- Two a machine, 80 a year, for the front and rear doorways of an electrical cabinet.
- Job: firm backing for the foam seal along the bottom of a pair of doors.
- Datum: front face and top face of the mild-steel bottom rail, a tube 60 deep with corners rounded to 6.
- The seal's glued face is 25 behind the rail's front. The foam is 6 wide and lies 7 to 13 above the rail; at least 5 of its width needs backing.
- Upright bars at both ends of the doorway stand 816 apart, face to face.
- A floor sheet begins 37.5 behind the rail's front.
- Load: foam pressure, about 25 N over the whole length.
- Indoors; painted together with the frame.

With 25 N spread over the doorway, the piece needs only a straight face in the right place. A 12 mm square bar of mild steel gives that with one saw cut at each end and no bending, and it welds to the rail.

Its top is 12 mm above the rail, so it backs the foam from 7 to 12 mm: the 5 mm asked for, with 1 mm of foam standing over the edge. Its depth runs from 25 to 37 mm behind the rail's front and leaves 0.5 mm to the floor sheet.

The length is 815 mm, which gives 0.5 mm at each upright for saw tolerance. There are no holes, since the seal is glued on after painting.

The part in FreeCAD (millimetres):

```python
"""Door sill. Origin: on the rail's top face, under the middle of the bar, 31 behind the rail's front face; +y points into the cabinet."""

import FreeCAD as App
import Part
from FreeCAD import Vector

WIDTH = 960
TUBE = 60
OPENING = WIDTH - 2 * TUBE
JAMB = 12

length = OPENING - 2 * JAMB - 1

result = Part.makeBox(length, JAMB, JAMB, Vector(-length / 2, -JAMB / 2, 0))
Part.show(result)
```
